- Keeps a nut from unscrewing out of a valve disc, under water and out of sight for years.
- Datum: the disc's top face. The disc has a 42 mm boss with two flats, 36 mm apart and reaching 10 mm down. Its top edge is bevelled, from 34 mm across at the datum to 42 mm across 2 mm below it.
- The nut has an M30 barrel that screws into the disc, and a hexagon head 36 mm across flats and 9 mm high. Its shoulder is to sit 1 mm above the datum, and its edge there is bevelled like the disc's.
- The stem's collar drags on the nut as the valve opens and tends to unscrew it, with well under 1 N·m.
- The disc and nut pass through a 70 mm opening.
- Seawater. Fitted once; 1,500 a year.

The drag is small but comes back at every opening, so I want a positive lock rather than friction. A 1 mm plate lies between disc and nut, with one tab bent down on a flat of the disc and the opposite one bent up on a flat of the nut.

Soft brass C260 takes a bend of 1 mm inside radius, but it won't do here: with 30% zinc and no inhibitor it loses its zinc in seawater, and a 1 mm tab turns weak and brittle out of sight. So the plate is soft phosphor bronze C510, which has next to no zinc to lose. It takes the same bend and suits the brass and bronze round it. The blank is cut flat by laser, which needs no press tool. The tabs are bent only after the nut is tight and a pair of flats lines up.

The hole is 30.5 mm, to pass the M30 barrel. The plate is 40 mm across, trimmed to 34.2 mm between the bends. Each tab is 16 mm wide, stands 6 mm beyond the plate and lies 0.1 mm off its flat. That is enough to get past the bevelled edges of nut and disc and bear on full flats.

The part in CadQuery (millimetres):

```python
"""Lock plate, of soft phosphor bronze C510."""

import math

import cadquery as cq

FLATS = 36
LOCK_T, LOCK_D, LOCK_HOLE, TAB_W, TAB_H, TAB_R = 1, 40, 30.5, 16, 6, 1
TAB_X = FLATS / 2 + 0.1 - TAB_R  # where the lock plate's bends begin

BEND_Z = LOCK_T + TAB_R  # height of the bend's centre
OUTER_R = TAB_R + LOCK_T
C45 = math.sqrt(0.5)

tab = (
    cq.Workplane("XZ")
    .moveTo(TAB_X, 0)
    .threePointArc(
        (TAB_X + OUTER_R * C45, BEND_Z - OUTER_R * C45),
        (TAB_X + OUTER_R, BEND_Z),
    )
    .lineTo(TAB_X + OUTER_R, LOCK_T + TAB_H)
    .lineTo(TAB_X + TAB_R, LOCK_T + TAB_H)
    .lineTo(TAB_X + TAB_R, BEND_Z)
    .threePointArc(
        (TAB_X + TAB_R * C45, BEND_Z - TAB_R * C45),
        (TAB_X, LOCK_T),
    )
    .close()
    .extrude(TAB_W / 2, both=True)
)

plate = (
    cq.Workplane("XY")
    .circle(LOCK_D / 2)
    .circle(LOCK_HOLE / 2)
    .extrude(LOCK_T)
    .intersect(cq.Workplane("XY").rect(2 * TAB_X, LOCK_D).extrude(LOCK_T))
    .union(tab)
    .union(tab.rotate((0, 0, LOCK_T / 2), (0, 1, LOCK_T / 2), 180))
)

result = plate
```
